- One of two parallel bars from which a microscope head hangs and tilts sideways, up to 50° each way.
- Datum: the axis of the shaft that the bar turns with. All pins are parallel to it and lie on one straight line.
- Shaft: 22 mm, made 0.06 mm oversize and pressed in, passing 18 N m of brake torque.
- Pin at 135 mm: 18 mm, made 0.06 mm oversize and pressed in, loaded with 730 N downward.
- Pin at 172 mm: 10 mm, pressed in, loaded with 570 N upward.
- The head's weight, 157 N, acts 76 mm to one side of the bar's middle and twists it.
- Room along the shaft: 35 mm between the frame and a moving link.
- The other bar, 52 mm high, runs parallel, 105 mm above. Cables totalling 11 mm pass between them, also at full tilt.
- 300 a year.

At 50° the two bars' centre lines close from 105 to 105 × cos 50° = 67 mm. Making this bar 52 mm high as well leaves about 15 mm for the cables. A thickness of 28 mm fits the 35 mm room and gives each press fit a long hold.

The loads are modest. Bending peaks at the 18 mm pin with 157 × 0.135 = 21 N m, and the twist is 157 × 0.076 = 12 N m. So two pockets, 20 mm deep, lighten the bar. They leave an 8 mm floor and 8 mm sides, in which the twist causes about 6 MPa.

I mill it from 6061-T6 bar. The three seats are bored in one set-up, since an error in their spacing or line would make the linkage bind. Both pockets open to the same side, and the outer edges on the other side are rounded to 3 mm. Behind the shaft the bar runs on for 105 mm; nothing is fixed to that tail.

The model, in FreeCAD:

```python
"""Lower bar."""

import FreeCAD as App
import Part
from FreeCAD import Vector

YOKE_R, STAY_R = 135, 172  # the 18 mm and the 10 mm pin, from the shaft's axis
LEAD_IN = 0.5
PRESS = 0.04


def oblong(x0, x1, y0, y1, z0, z1, radius):
    """A block with rounded upright edges."""
    block = Part.makeBox(x1 - x0, y1 - y0, z1 - z0, Vector(x0, y0, z0))
    upright = [e for e in block.Edges if abs(e.Vertexes[0].Z - e.Vertexes[1].Z) > 1e-3]
    return block.makeFillet(radius, upright)


def bore(x, y, d, z0, z1):
    return Part.makeCylinder(d / 2, abs(z1 - z0), Vector(x, y, min(z0, z1)))


def seat(x, y, d, mouth, floor):
    """Bores that take a bearing, bush or pin, with a lead-in at the mouth."""
    inward = Vector(0, 0, 1 if floor > mouth else -1)
    lead_in = Part.makeCone(d / 2 + LEAD_IN, d / 2, LEAD_IN, Vector(x, y, mouth), inward)
    return bore(x, y, d, mouth, floor).fuse(lead_in)


def pinned(d):
    """The reamed hole for a hardened dowel pin."""
    return round(d - PRESS / 2, 2)


BAR_THICK = 28
BAR_HALF = 26
BAR_ENDS = (-183, 105)
YOKE_PIN = 18

bar = Part.makeBox(BAR_ENDS[1] - BAR_ENDS[0], 2 * BAR_HALF, BAR_THICK, Vector(BAR_ENDS[0], -BAR_HALF, 0))
# all edges but those of the underside
bar = bar.makeFillet(3, [e for e in bar.Edges if e.CenterOfMass.z > 1e-3])
bar = bar.cut(seat(0, 0, 22, BAR_THICK, 0))
bar = bar.cut(oblong(24, BAR_ENDS[1] - 8, -18, 18, 0, 20, 8))  # lightening
bar = bar.cut(oblong(20 - YOKE_R, -24, -18, 18, 0, 20, 8))
bar = bar.cut(bore(-STAY_R, 0, pinned(10), 0, BAR_THICK))
bar = bar.cut(seat(-YOKE_R, 0, YOKE_PIN, 0, BAR_THICK))

result = bar
Part.show(result)
```
